The wrist of a therapy glove is moved by a link that pushes and pulls on the hand plate. Design the bracket on the plate that takes the link's end.

Datum: on the plate's top, midway between the screws; x toward the fingers.

- The link's end is a hub 8.2 mm wide and 8 mm across, on a 4 mm pin that lies across the hand, 10 mm above the plate.
- The pin is retained at 15.6 mm over the bracket's outer faces.
- Two M4 button-head screws, 10 mm apart, hold the bracket. They also hold the middle finger's mount under the plate. That finger points 3.5° off the line of the wrist drive, and so does the row of screws.
- The link's force reaches 70 N either way. The link leans back toward the forearm, and swings between 37° and 57° above the plate.
- The bracket is wiped with disinfectant.
- 240 a year.

Both cheeks and the base are milled from one piece of 6061-T6, and the pin hole is reamed through both cheeks in one pass, which keeps the pin square.

The fork is 8.4 mm wide, 0.1 mm a side more than the hub. Each cheek is 3.6 mm thick and 8 mm wide. With 35 N on each, 7 mm above the base, the bending stress is 245 / 38 = 6 MPa, so the width over the pin decides the thickness, not strength.

The screws stand inside the fork, in front of and behind the pin. Their heads just fit between the cheeks, and their tops at 5.2 mm stay under the hub, which comes down to 6 mm.

The 3.5° puts each screw 0.3 mm beside the bracket's middle line. Holes of 5 mm absorb that, so the bracket still points along the drive. The base is 21 mm square and 3 mm thick.

The part in CadQuery (millimetres):

```python
"""Wrist clevis. Origin at the datum: x toward the fingers, y up from the plate, z across the hand."""

import cadquery as cq

PLAY = 0.1  # between faces that slide
EYE_D = 4
ROLLER_FLANGE_T = 0.6
PLATE_T = 1.9
CHEEK_Z = 3.2
CHEEK_OUT = CHEEK_Z + PLATE_T
RAIL_Z = CHEEK_OUT + ROLLER_FLANGE_T + 2 * PLAY
RAIL_OUT = RAIL_Z + PLATE_T
ROOT_PITCH = 10
PLATE_TOP = 19
HORN = (49, PLATE_TOP + 10)  # the pin, ahead of the wrist's axis and above it; only its height over the plate is used here
HORN_GAP, HORN_R, HORN_BASE_T, HORN_BASE, HORN_SCREW_D = 8.4, 4, 3, (21, 21), 5


rise = HORN[1] - PLATE_TOP
clevis = (
    cq.Workplane("XZ")
    .rect(*HORN_BASE)
    .extrude(-HORN_BASE_T)
    .edges("|Y")
    .fillet(4)
    .faces(">Y")
    .workplane(origin=(0, 0, 0))
    .pushPoints([(-ROOT_PITCH / 2, 0), (ROOT_PITCH / 2, 0)])
    .hole(HORN_SCREW_D)  # wide, for the fan of the middle finger's screws
)
for z in (HORN_GAP / 2, -RAIL_OUT):
    cheek = (
        cq.Workplane("XY", origin=(0, 0, z))
        .moveTo(-HORN_R, 1)
        .lineTo(HORN_R, 1)
        .lineTo(HORN_R, rise)
        .threePointArc((0, rise + HORN_R), (-HORN_R, rise))
        .close()
        .moveTo(0, rise)
        .circle(EYE_D / 2)
        .extrude(RAIL_OUT - HORN_GAP / 2)
    )
    clevis = clevis.union(cheek)

result = clevis
```
